Packs must not slide off the ends of a two-shelf hospital trolley. At each end of each shelf a guard runs between two stainless posts, 18 mm across, whose centres are at y = ±290 mm from the trolley's middle. Its axis is 49 mm above the shelf. Two uprights support it from below at y = ±94 mm.

In a hard stop the load can slide against it. Take 185 kg at 1.5 m/s², shared by two guards: 140 N on one, at the worst place. It is wiped with disinfectant and gripped by hand. We need 600 a year.

Round bar has no ledge for dirt and is comfortable to grip. Stainless 304 welds to the posts and takes the disinfectant without a coating.

The uprights split the length into three spans of about 187 mm. Treated as simply supported, the middle of a span sees 140 × 187 / 4 = 6.5 N m. An 8 mm bar has a section modulus of 50 mm³, so the stress is 130 MPa against a yield of about 205 MPa. A 6 mm bar, with 21 mm³, would reach 310 MPa and bend.

The length is the clear distance between the posts, 580 − 18 = 562 mm. The ends are sawn square: against the round post this leaves at most 0.9 mm at the bar's edges, which the weld fills, so they need no coping.

The model, in OpenSCAD:

```openscad
// End rail. Drawn along z with its middle at the origin; on the trolley it lies along y, with its middle at y = 0.

$fn = 96;

POST_Y = 290;
POST_D = 18;
RAIL_D = 8;
RAIL_L = 2 * POST_Y - POST_D;

module round_bar(d, length) {
    cylinder(d = d, h = length, center = true);
}

module end_rail() {
    round_bar(RAIL_D, RAIL_L);
}

end_rail();
```
